Design the long walls and roof of the electrical cabinet along one side of a painting robot, 100 a year, kept tight against paint mist. From the robot's centre on the floor (x to the tail, z up), its end walls' inner faces stand at x = -200.5 and 488.5; the deck's top is at z = 524, its underside at 518, its edge at y = 373. A moving mast hood reaches y = 106 on the inner side, where cables also need 40 mm of free height over the deck. About 12 kg of electrics hang on the inner side and need 220 mm of depth with their cables, plus 27 mm for door fans, which blow filtered air in. The door covers x = -175 to 425, z = 610 to 1,810. Openings are needed inward at x = 49, z = 740 (50 mm, for a key), x = 425, z = 775 (24 mm) and x = -52, z = 1,629 (12 mm), and on the roof at x = 410, y = 240 for an antenna with a 40 mm body and M4 screws on a 48 mm square. Stay below z = 1,950 and y = 400.

Outer wall, roof and inner wall are one sheet of 1.5 mm DC01, bent over the top. That leaves no seam on the roof, where mist settles, and the two rolled edges stiffen a wall that the door mostly cuts away. Laser cutting makes every opening in the flat.

The inner face stands at y = 110, 4 mm from the moving hood. The outer one is at 375, which gives 262 mm inside for the 247 mm of electrics and fans. The roof is at z = 1,904. Its edges have a 50 mm radius that begins at 1,854, so 41 mm of flat wall remains above the door.

The outer wall runs down to 518 and covers the deck's edge. The inner one stops at 565, 41 mm above the deck, for the cables. That slot is open along all 689 mm, so the wall alone isn't tight: only the fans' air, which flows out there, keeps mist from coming in. They must run whenever the robot paints.

The door opening is 605 × 1,205 mm, 2.5 mm clear all round. The antenna gets a 41 mm hole and four of 4.5 mm. The sheet is 689 mm long and fits between the end walls, which are welded on.

The model, in CadQuery:

```python
"""Tall shell."""

import cadquery as cq

LENGTH, WIDTH = 980, 750
HALF_L, HALF_W = LENGTH / 2, WIDTH / 2
SHEET = 1.5  # cabinet sheet
DECK_Z = 518
CABLE_HOLE = 50
SMALL_HOLE = 24
SCREW_HOLE = 4.5
FRONT_X = -202
WELL_Y = 110
TALL_TOP, TALL_R = 1904, 50
WALL_Z = 565
DOOR_GAP = 2.5
TAIL_UNIT_AT = (410, 240)  # antenna on top
TAIL_UNIT_BODY, TAIL_UNIT_SCREWS = 40, 48
TALL_DOOR_W, TALL_DOOR_H = 600, 1200
TALL_DOOR_AT = (-175, 1810)  # x and z of its upper corner
DUCT_PLUG, DUCT_PLUG_D = (-52, 1629), 12
PAINT_BUSH = (425, 775)  # x and z in the tall cabinet's wall
MIDDLE_X = 49
TENSION_Z = 740  # where a key reaches the lower idlers through the walls of the well

r = TALL_R - SHEET

# bent sheet: outer side, over the roof and down to the well, then back along the inside
shell = (
    cq.Workplane("YZ", origin=(FRONT_X + SHEET, 0, 0))
    .moveTo(HALF_W, DECK_Z)
    .vLineTo(TALL_TOP - TALL_R)
    .tangentArcPoint((-TALL_R, TALL_R))
    .hLineTo(WELL_Y + TALL_R)
    .tangentArcPoint((-TALL_R, -TALL_R))
    .vLineTo(WALL_Z)
    .hLine(SHEET)
    .vLineTo(TALL_TOP - TALL_R)
    .tangentArcPoint((r, r))
    .hLineTo(HALF_W - TALL_R)
    .tangentArcPoint((r, -r))
    .vLineTo(DECK_Z)
    .close()
    .extrude(HALF_L - FRONT_X - 2 * SHEET)
)

door_opening = (
    cq.Workplane("XY")
    .box(TALL_DOOR_W + 2 * DOOR_GAP, SHEET, TALL_DOOR_H + 2 * DOOR_GAP, centered=False)
    .translate((
        TALL_DOOR_AT[0] - DOOR_GAP,
        HALF_W - SHEET,
        TALL_DOOR_AT[1] - TALL_DOOR_H - DOOR_GAP,
    ))
)

wall_holes = (
    cq.Workplane("XZ", origin=(0, WELL_Y, 0))
    .pushPoints([(MIDDLE_X, TENSION_Z)])
    .circle(CABLE_HOLE / 2)
    .pushPoints([PAINT_BUSH])
    .circle(SMALL_HOLE / 2)
    .pushPoints([DUCT_PLUG])
    .circle(DUCT_PLUG_D / 2)
    .extrude(-SHEET)
)

tail_unit_holes = (
    cq.Workplane("XY", origin=(*TAIL_UNIT_AT, TALL_TOP))
    .circle((TAIL_UNIT_BODY + 1) / 2)
    .rarray(TAIL_UNIT_SCREWS, TAIL_UNIT_SCREWS, 2, 2)
    .circle(SCREW_HOLE / 2)
    .extrude(-SHEET)
)

result = shell.cut(door_opening).cut(wall_holes).cut(tail_unit_holes)
```
